We need the right-hand upright of a coffin's head wall, 150 a year. Heights are from the wall's underside, widths from the coffin's centre line.

- The wall is 28 mm thick and 410 mm high.
- Two cross rails end at 103 mm. The lower one fills 0 to 140 mm of height, the upper one 315 to 410 mm.
- Between them is a 12 mm wooden panel at mid-thickness. It runs 11 mm past the rail ends and, hidden edges included, from 129 to 326 mm in height. It must stay free to swell.
- On the other side stands the side wall's upright, from 12 to 410 mm in height. Its inner face is 160.4 mm out at the head wall's outside and opens by 13° toward the inside.

Drawing the coffin from a hearse puts about 200 N lengthwise through this piece. Storage ranges from heated to damp.

The neighbours set a piece 57.4 mm wide outside and 63.9 mm inside, with one edge bevelled at 13°. I saw it from planed pine, like any frame member, then rout and bore it.

The panel groove is 12.4 mm wide and 14 mm deep, so the panel has 3 mm beyond its edge. It stops short of both ends, which keeps solid wood round the rail joints.

Each rail gets 10 mm dowels at 25 and 65 mm from the stile's end. A third hole, 100 mm from each end, starts from the groove's floor. Only the lower one takes a dowel, which steadies the deep lower rail.

Four dowels join the side wall, at heights of 49, 157, 265 and 373 mm. They are centred on the side upright, which starts 12 mm higher, so they sit 6 mm above this stile's middle. Their holes go 24 mm into the bevelled edge and stay clear of the rail dowels.

The model, in CadQuery:

```python
"""Head end stile right. z = 0 is 205 mm above the wall's underside, x = 0 is 103 mm from the coffin's centre line."""

from math import cos, radians, tan
import cadquery as cq

LENGTH, ANGLE = 610, 13  # of the head half
WIDTH = 660  # over the walls; with its handles in or out it enters a standard 762 (30 in) burial vault
WALL, WALL_H = 28, 410
END_RAIL_L = 206
LINTEL = 315
PANEL_T, PANEL_PLAY = 12, 0.4
GROOVE, BITE = 14, 11  # depth of a groove, and how far a panel enters it
DOWEL_D = 10
BORE = 21
CORNER_SHIFT = 3  # corner dowels sit less deep in the face of a stile than in the edge of the other
RAIL_DOWELS = (25, 65)  # from the outer edge of a wall rail
HIGH_DOWEL = 100
JOINT_DOWELS = (-162, -54, 54, 162)  # wall to wall, from the middle of a side stile
CLEAT_T = 12
GROOVE_STOP = WALL_H - LINTEL - BITE  # from each end of a stile
SIDES = (1, -1)


def slope(angle):
    return tan(radians(angle))


def slant(size, angle):
    return size / cos(radians(angle))


def outer(run):
    """From the centre line to the outside of the wall, at a distance from the shoulder."""
    return WIDTH / 2 - run * slope(ANGLE)


def inner(run):
    return outer(run) - slant(WALL, ANGLE)


def dowels(x, heights, length):
    """Dowel holes along +x, from x."""
    return (
        cq.Workplane("YZ", origin=(x, 0, 0))
        .pushPoints([(0, z) for z in heights])
        .circle(DOWEL_D / 2)
        .extrude(length)
    )


side = 1

width = inner(LENGTH) - END_RAIL_L / 2
joint_x = width + WALL / 2 * slope(ANGLE)
joint_z = side * CLEAT_T / 2
joint_depth = BORE + CORNER_SHIFT

# Grooved edge at x = 0, outside toward -y. Turned end for end it does not fit the left side: its joint holes would sit 12 mm too low.
piece = (
    cq.Workplane("XY")
    .polyline([
        (0, -WALL / 2),
        (width, -WALL / 2),
        (width + WALL * slope(ANGLE), WALL / 2),
        (0, WALL / 2),
    ])
    .close()
    .extrude(WALL_H / 2, both=True)
)

groove_w = PANEL_T + PANEL_PLAY
groove = (
    cq.Workplane("YZ")
    .slot2D(WALL_H - 2 * GROOVE_STOP + groove_w, groove_w, 90)
    .extrude(GROOVE)
)

rail_holes = dowels(0, [s * (WALL_H / 2 - z) for s in SIDES for z in RAIL_DOWELS], BORE)
high_holes = dowels(GROOVE, [s * (WALL_H / 2 - HIGH_DOWEL) for s in SIDES], BORE)
# the joint holes run out through the bevelled edge
joint_holes = dowels(joint_x - joint_depth, [joint_z + z for z in JOINT_DOWELS], joint_depth + WALL)

result = piece.cut(groove).cut(rail_holes).cut(high_holes).cut(joint_holes)
```
